- Cross rail in the rear wall of a machine's cage, holding the edges of clear panes.
- It fits between two posts whose faces are 840 mm apart. The posts have slots 8 mm wide in those faces.
- The panes are 5 mm thick and enter the rail's upper and lower sides by 9 mm, in rubber glazing strips made for the same slots.
- The panes run on into the posts' slots, and should stay plain rectangles without cut-outs.
- The rail slides down between the posts onto a pane already standing there. After that, a tool can reach it from behind only.
- It carries a pane of about 2.5 kg and an occasional push by hand.
- 200 a year.

The posts' slots and the glazing strips settle the section: 40 × 40 mm profile with the same 8 mm slot in each side. It is sawn to 840 mm and anodised.

The real question is the joint. The usual connectors lie in the rail's slots and fill some 30 mm at each end, just where the pane's edge has to run. The panes would need notched corners. I use connectors that lie in the profile's central 6.8 mm hole instead, so both glazed slots stay free over the whole length.

Each needs one cross hole, 11 mm across and 26 mm deep, with its centre 18 mm from the end. It is bored from the rear side, where the tool can reach it. The depth takes it past the middle of the section, so the clamp screw meets the anchor in the core.

CAD program (build123d, mm):

```python
"""Rear rail. Its length lies along z, with the origin in its middle; its rear side faces -x and its upper side +y."""

import math
from functools import cache
from build123d import *

UP = (0, 0, 1)
RIGHT = (1, 0, 0)
BACK = (0, 1, 0)
BOTH = (-1, 1)
CUT = Mode.SUBTRACT
HALF = 500  # half the width and half the depth
PROFILE = 40
SPAN = 2 * (HALF - 2 * PROFILE)  # between the posts
SLOT_8 = [(4.1, 0), (4.1, 4.5), (10, 4.5), (10, 7.5), (5.25, 12.25)]  # slot I8: half width, depth
SLOT_5 = [(2.5, 0), (2.5, 1.8), (5.75, 1.8), (5.75, 2.9), (2.3, 6.35)]  # slot I5
EXTRUDED = "aluminium 6063-T6"
SILVER = "aluminium"


def frame(origin, z=UP, x=None):
    return Plane(origin=tuple(origin), z_dir=tuple(z), x_dir=x).location


def ring(circle, count, start=45, z=0):
    return polar(circle / 2, [start + k * 360 / count for k in range(count)], z)


def polar(r, angles, z=0):
    return [(r * math.cos(math.radians(a)), r * math.sin(math.radians(a)), z) for a in angles]


def rectangle(u0, u1, v0, v1, r=0):
    return [(u0, v0, r), (u1, v0, r), (u1, v1, r), (u0, v1, r)]


def centred(w, h, r=0, u=0, v=0):
    return rectangle(u - w / 2, u + w / 2, v - h / 2, v + h / 2, r)


def outline(plane, corners):
    """A sketch through corners (u, v) or (u, v, radius)."""
    with BuildSketch(plane) as sketch:
        Polygon(*[c[:2] for c in corners], align=None)
        for u, v, r in (c for c in corners if len(c) > 2 and c[2]):
            fillet(sketch.vertices().sort_by_distance((u, v, 0))[0], r)
    return sketch.sketch


def prism(axis, corners, start, end, mode=Mode.ADD):
    """An outline drawn along x (corners in y, z), y (x, z) or z (x, y)."""
    plane, way = {"x": (Plane.YZ.offset(start), RIGHT), "y": (Plane.XZ.offset(-start), BACK), "z": (Plane.XY.offset(start), UP)}[axis]
    extrude(outline(plane, corners), amount=end - start, dir=way, mode=mode)


def boss(points, way, d, length, mode=Mode.ADD):
    with Locations(*[frame(p, way) for p in points]):
        Cylinder(d / 2, length, align=(Align.CENTER, Align.CENTER, Align.MIN), mode=mode)


def bore(points, way, d, depth):
    boss(points, way, d, depth, CUT)


def disc(d, z0, z1, mode=Mode.ADD):
    boss([(0, 0, z0)], UP, d, z1 - z0, mode)


def t_slot(shape, x, y, angle, z0, z1):
    """A profile's groove along z, its mouth at x, y, facing the angle."""
    c, s = math.cos(math.radians(angle)), math.sin(math.radians(angle))
    both = shape + [(-w, d) for w, d in shape[::-1]]
    prism("z", [(x - d * c - w * s, y - d * s + w * c) for w, d in both], z0, z1, CUT)


PIECES = {}


def listed(name, entry):
    PIECES[name] = entry
    return cache


def made(name, material, finish, **more):
    return listed(name, {"folder": name.lower().replace(" ", "_"), "material": material, "finish": finish, **more})


CORE_HOLE, CROSS_BUSH_D, CROSS_BUSH_L, CROSS_BUSH_IN = 6.8, 11, 26, 18
CROSS_BUSH_HOLES = [(-PROFILE / 2, 0, s * (SPAN / 2 - CROSS_BUSH_IN)) for s in BOTH]


def profile(size, length):
    """A square profile about z, with a slot in each face: I8 on 40, I5 on 20."""
    prism("z", centred(size, size, size / 10), -length / 2, length / 2)
    for angle, (x, y, _) in zip(range(0, 360, 90), ring(size, 4, 0)):
        t_slot(SLOT_8 if size == PROFILE else SLOT_5, x, y, angle, -length / 2, length / 2)
    disc(CORE_HOLE if size == PROFILE else 4.3, -length / 2, length / 2, CUT)


@made("Rear rail", EXTRUDED, SILVER)
def make_rear_rail():  # its connectors lie in its core and are tightened from behind, so its slots are free for the panes
    with BuildPart() as part:
        profile(PROFILE, SPAN)
        bore(CROSS_BUSH_HOLES, RIGHT, CROSS_BUSH_D, CROSS_BUSH_L)
    return part.part


result = make_rear_rail()
```
